A pallet truck's fork is a channel folded from 6 mm S355, open downward, 170 wide, its top 80 above the floor. Alone it is too weak over much of its length, and each of its two webs needs reinforcing.

The webs end 27 above the floor from the heel plate out to 640 mm; from there they deepen, and reach 10 above the floor at 720. Bending peaks 600 from the heel at 2.0 kN m per fork, with the lower edge in tension. The fork is also pulled lengthwise with 26 kN. The bare channel's section modulus there is 8.9 cm³.

Keep within 50 mm of each web's inner face, because a 40 mm wide push rod moves along the middle. Stay between 27 and 50 above the floor, as a lead runs higher up. A wheel arm begins 810 from the heel. We build 800 a year, for indoor trucks.

Bare, the channel would see 2.0 kN m / 8.9 cm³ = 225 MPa at its lower edge from bending alone. Most of its metal is in the top, so steel pays best at the very bottom of the webs.

A flat bar of 25 x 10, lying flat with one edge against each web and flush with its lower edge, raises the section modulus to 26 cm³ and brings that down to about 75 MPa. The lengthwise pull adds about 12. Lying flat, it keeps all its area low and still leaves 34 mm to a 40 mm wide rod on the centre line.

It runs 720 mm from the heel plate, to the point where the web has reached its full depth and can manage alone. S355 matches the fork it is welded to. The bar is stock flat, sawn square, with no holes.

The part in CadQuery (millimetres):

```python
"""Fork stiffener. It runs from the heel plate at x = 0 towards -x; y = 0 and z = 0 are the middle of its section, 32 above the floor."""

import cadquery as cq

STIFFENER_L, STIFFENER_W, STIFFENER_T = 720, 25, 10  # a foot along each web, from the heel to where the web deepens

bar = cq.Workplane("XY").box(STIFFENER_L, STIFFENER_W, STIFFENER_T).translate((-STIFFENER_L / 2, 0, 0))

result = bar
```
